- Identifies a hand-operated vacuum valve; the customer needs a 70 x 25 mm field.
- Surface: a stainless cylinder, 49 across, with 37.6 of straight height between a cone below and a flange above.
- A port tube, 25.4 across, leaves one side of the cylinder. The label belongs on the other side.
- It must lie flat round the curve and stay on through bakes at 150 °C and wiping with alcohol.
- Applied by hand after the last leak test.
- 800 a year.

The field has to wrap a 49 mm cylinder, so thin film suits better than a metal plate, which would need rolling and fixing. PET film 0.15 thick bends to this radius by hand and takes alcohol. Self-adhesive backing means no holes in a vacuum wall.

The label covers half the circumference: 3.14 x 49 / 2 = 77 mm long. With 31.5 of height it leaves a margin round the 70 x 25 field, and 6 mm of the straight wall stays free for placing it. Half a turn keeps both ends well away from the port.

It is laser cut from sheet, which needs no die at 800 a year. The adhesive's hold after repeated baking is still to be tested.

The model, in FreeCAD:

```python
"""Label."""

import FreeCAD as App
import Part
from FreeCAD import Vector

BODY_D = 49
LABEL_ARC = 180
LABEL_H = 31.5
LABEL_T = 0.15

origin = Vector(0, 0, 0)
axis = Vector(0, 0, 1)

outer = Part.makeCylinder(BODY_D / 2 + LABEL_T, LABEL_H, origin, axis, LABEL_ARC)
inner = Part.makeCylinder(BODY_D / 2, LABEL_H, origin, axis)
label = outer.cut(inner)

result = label
Part.show(result)
```
